This tray holds a lidded six-well plate over an upward-looking lens. Origin: nest centre, tray underside.

The plate's foot is 85.48 x 127.76 mm, with a rim 1.7 mm wide. Its 35 mm wells, 2 x 3 at 39.1 pitch, must be visible edge to edge. Gloved fingers lift it by its long sides, with 10 N at most.

Two leaf springs, 6 mm wide, push it toward -x and -y. Their M3 screws sit at (57.8, -32) and (0, 79), 7 mm above the plate's seat; their tips hang 7.3 mm below the screws' face.

A glass, 81.6 x 121.6 x 1.1 mm, closes the window, and 20 ml of leakage must stay above it.

Supports with clearance holes over M4 threads at x = -35.5 and -20.5, y = 81.5 and 154.5 carry the tray. A taller housing fills y = 90 to 146 and comes as near as x = -8.

Wiped with ethanol; 100 a year.

The tray is 12 mm thick: 7 mm of nest, which the springs ask for, 3.5 mm of sump, and a 1.5 mm ledge under the glass.

The nest measures 86.2 x 128.4 mm, for 0.6 to 0.7 mm of play. Relieved corners let the plate meet flat walls, and a 1 mm chamfer leads it in. Notches 26 mm wide open both long sides for fingers.

The window is 77 x 117 mm. With the plate pushed into its corner, it still ends 1.1 mm outside the wells. Around it the sump is 82 x 122 mm. Between glass and seat 2.4 mm remain, or 24 ml. Slots 9 mm deep clear the springs' tips by 1.7 mm.

The tray's body stops at y = 87, beside the tall housing. Only a tongue reaches the far support, and it ends at x = -10, 2 mm short of the housing.

I mill it from 6061, with the nest's floor and datum walls in one set-up so that the plate lies true, and anodise it black against stray light.

The model, in FreeCAD:

```python
"""Carrier."""

from math import cos, radians, sin
import FreeCAD as App
import Part
from FreeCAD import Vector

TRAVEL = 120
OVERRUN = 3
SLIDE_W = 56
TABLE_L = 44
RISER_X = -10
RISER_Y = 36.5
RISER_HOLES = (-7.5, 7.5)
TABLE_TAPS = [(RISER_X + x, y) for x in RISER_HOLES for y in (-RISER_Y, RISER_Y)]
LID_OVER = 12
LOWER_Y = 28
UPPER_X = -46
LOAD_X = -85
OPTIC_Y = -80
PARK = OVERRUN - TRAVEL / 2
UPPER_Y = LOWER_Y - PARK - RISER_X
PARK_Y = OPTIC_Y - PARK
REACH = UPPER_Y - PARK_Y
CARRIER_T, CARRIER_X, CARRIER_Y, CARRIER_R, CARRIER_SINK = 12, (-53, 63), (-76, REACH - SLIDE_W / 2 - 3), 7, 5.5
NEST_X, NEST_Y, NEST_DEEP, NEST_R, LEAD_IN, VIEW_X, VIEW_Y = 86.2, 128.4, 7, 3.5, 1, 77, 117
VIEW_R = 6.5
SUMP = (82, 122)
SUMP_DEEP = 10.5
FINGER_DEEP = 6
RELIEF_D, FINGER_W, A1_MARK, MARK_D = 8, 26, (54, 74), 4
RELIEFS = [(sx * (NEST_X / 2 - 2), sy * (NEST_Y / 2 - 2)) for sx in (-1, 1) for sy in (-1, 1)]
CARRIER_SCREWS = [(UPPER_X + PARK - LOAD_X + x, REACH + y) for x, y in TABLE_TAPS]
TONGUE = (UPPER_X + PARK - LOAD_X + TABLE_L / 2 - LID_OVER - 2, REACH + RISER_Y + 8)
CARRIER_OUTLINE = [(CARRIER_X[0], CARRIER_Y[0]), (CARRIER_X[1], CARRIER_Y[0]), (CARRIER_X[1], CARRIER_Y[1]), (TONGUE[0], CARRIER_Y[1]), TONGUE, (CARRIER_X[0], TONGUE[1])]
PLATE_X = 85.48
PLATE_Y = 127.76
SPRING_T = 0.3
SPRING_R = 1.5
SPRING_FLAT = 6
SPRING_RISE = 3.5
SPRING_RAMP = 11
SPRING_UP = 80
SPRING_DOWN = 70
SPRING_REACH = SPRING_FLAT + (2 * SPRING_R + SPRING_T) * sin(radians(SPRING_UP)) + SPRING_RISE * cos(radians(SPRING_UP)) + SPRING_RAMP * cos(radians(SPRING_DOWN)) + SPRING_R + SPRING_T
SPRINGS = [(PLATE_X - NEST_X / 2 + SPRING_REACH, -32, 180), (0, PLATE_Y - NEST_Y / 2 + SPRING_REACH, 270)]  # x, y, heading
SPRING_SLOTS, SPRING_SLOT_DEEP = [(SPRINGS[0][0] - 14, SPRINGS[0][1], 20, 8), (SPRINGS[1][0], SPRINGS[1][1] - 14, 8, 20)], 9
CLEAR = {3: 3.4, 4: 4.5, 5: 5.5, 6: 6.6}
SINK_D = {3: 6, 4: 8, 6: 11}
SINK = {3: 3.5, 4: 4.5, 6: 6.5}


def span(x, y, z):
    """A box between pairs of limits."""
    return Part.makeBox(x[1] - x[0], y[1] - y[0], z[1] - z[0], Vector(x[0], y[0], z[0]))


def round_corners(shape, radius):
    """Fillets all the upright edges."""
    upright = [e for e in shape.Edges if e.BoundBox.ZLength > 1]
    return shape.makeFillet(radius, upright)


def pocket(x, y, length, width, radius, depth):
    """A rounded rectangle, sunk from the top of the carrier."""
    block = span((x - length / 2, x + length / 2), (y - width / 2, y + width / 2), (CARRIER_T - depth, CARRIER_T))
    return round_corners(block, radius)


def bore(d, depth, x, y):
    """A flat-bottomed hole along -z."""
    return Part.makeCylinder(d / 2, depth, Vector(x, y, CARRIER_T), Vector(0, 0, -1))


def sunk(size, x, y, depth=None):
    """A through hole along -z, counterbored for a cap screw."""
    return bore(CLEAR[size], 50, x, y).fuse(bore(SINK_D[size], depth or SINK[size], x, y))


outline = Part.makePolygon([Vector(x, y, 0) for x, y in CARRIER_OUTLINE + CARRIER_OUTLINE[:1]])
carrier = round_corners(Part.Face(outline).extrude(Vector(0, 0, CARRIER_T)), CARRIER_R)
carrier = carrier.cut(pocket(0, 0, VIEW_X, VIEW_Y, VIEW_R, CARRIER_T))
carrier = carrier.cut(pocket(0, 0, NEST_X, NEST_Y, NEST_R, NEST_DEEP))

# lead-in around the mouth of the nest
mouth = [
    e for e in carrier.Edges
    if e.BoundBox.ZMin > CARRIER_T - 0.01
    and abs(e.CenterOfMass.x) < NEST_X / 2 + 0.01
    and abs(e.CenterOfMass.y) < NEST_Y / 2 + 0.01
]
carrier = carrier.makeChamfer(LEAD_IN, mouth)

tools = [bore(RELIEF_D, NEST_DEEP, x, y) for x, y in RELIEFS]
tools.append(span(CARRIER_X, (-FINGER_W / 2, FINGER_W / 2), (CARRIER_T - FINGER_DEEP, CARRIER_T)))
tools.append(pocket(0, 0, *SUMP, CARRIER_R, SUMP_DEEP))
tools += [pocket(x, y, length, width, NEST_R, SPRING_SLOT_DEEP) for x, y, length, width in SPRING_SLOTS]
tools += [bore(3, CARRIER_T, x, y) for x, y, _ in SPRINGS]
tools += [sunk(4, x, y, CARRIER_SINK) for x, y in CARRIER_SCREWS]
tools.append(Part.makeCone(MARK_D / 2, 0, MARK_D / 2, Vector(*A1_MARK, CARRIER_T), Vector(0, 0, -1)))
for tool in tools:
    carrier = carrier.cut(tool)

result = carrier.removeSplitter()
Part.show(result)
```
